- In a robot's wrist, two parallel shafts 108 mm apart must turn alike. Each carries one of these gears, and an idler runs between them.
- Idler: module 2, 27 teeth, 19 mm wide, 54 mm from each shaft.
- Shaft: 15.01 mm, with a 5 mm key standing 2 mm high.
- The gear lies in a pocket 20 mm deep and of 32 mm radius round the shaft. The pocket also holds 1 mm of shims behind the gear and a 1 mm circlip in front, and its cover must stay clear of the shaft's end.
- 24 Nm, 60 at peak, both ways, up to 2,190 rpm, in fluid grease.
- The gear is pressed on where an anvil can back the shaft.
- 400 a year.

Both shafts turn at one speed, so the gear copies the idler: module 2, 27 teeth, 54 mm pitch diameter. Its tips reach 29 mm, 3 inside the pocket's wall.

The width is 16 mm. With shims and circlip that makes 18, and leaves the shaft's end room under the cover. At peak the teeth carry 60 / 0.027 = 2.2 kN, about 200 MPa in the root, which case-hardened 16MnCr5 takes in both directions. The gear is turned, hobbed, broached for the key, hardened and ground in the bore.

It has no hub, because shims and circlip bear on the plain faces. The bore is 15.00 mm on a 15.01 mm shaft: tight enough to sit without play, light enough to press on. The grip holds about 34 Nm, more than the steady 24 but less than the peak of 60, so the key works at every peak, and carries all the torque if the grip fails. Above the keyway 14.7 mm of metal remain below the tooth roots. Lead-ins of 0.8 mm at both ends start it squarely from either side.

The part in CadQuery (millimetres):

```python
"""Transfer gear."""

import math
import cadquery as cq

LEAD_IN = 0.8


def polar(r, angle):
    return r * math.cos(math.radians(angle)), r * math.sin(math.radians(angle))


def around(count, first=0):
    return [first + 360 * k / count for k in range(count)]


WRIST_MODULE = 2
TRANSFER_TEETH = 27
BACKLASH = 0.12
KEY_LOW = 2  # how far a key stands above its shaft; less on 15 mm
KEY_SIDE = 5
WIDE = 16
BORE = 15


def flank(module, teeth):
    """Radii and half angles up one side of an involute tooth."""
    pitch = module * teeth / 2
    base, root, tip = pitch * math.cos(math.radians(20)), pitch - 1.25 * module, pitch + module

    def involute(r):
        angle = math.acos(min(base / r, 1))
        return math.tan(angle) - angle

    radii = [root] + [base + (tip - base) * (k / 4) ** 1.4 for k in range(5)]
    return [(r, math.degrees((math.pi * module / 2 - BACKLASH) / (2 * pitch) + involute(pitch) - involute(r))) for r in radii]


def toothed(side, teeth):
    sketch = cq.Workplane("XY")
    for angle in around(teeth):
        up, down = ([polar(r, angle + s * half) for r, half in side] for s in (-1, 1))
        sketch = sketch.lineTo(*up[0]) if angle else sketch.moveTo(*up[0])
        sketch = (
            sketch.lineTo(*up[1])
            .threePointArc(up[3], up[5])
            .lineTo(*down[5])
            .threePointArc(down[3], down[1])
            .lineTo(*down[0])
        )
    return sketch.close()


gear = toothed(flank(WRIST_MODULE, TRANSFER_TEETH), TRANSFER_TEETH).extrude(WIDE)

# The bore with its lead-ins
r = BORE / 2
bore = (
    cq.Workplane("XZ")
    .polyline([
        (0, 0),
        (r + LEAD_IN, 0),
        (r, LEAD_IN),
        (r, WIDE - LEAD_IN),
        (r + LEAD_IN, WIDE),
        (0, WIDE),
    ])
    .close()
    .revolve(360, (0, 0, 0), (0, 1, 0))
)

# keyway to DIN 6885
keyway = cq.Workplane("XY").box(r + KEY_LOW + 0.3, KEY_SIDE, WIDE, centered=(False, True, False))

result = gear.cut(bore).cut(keyway)
```
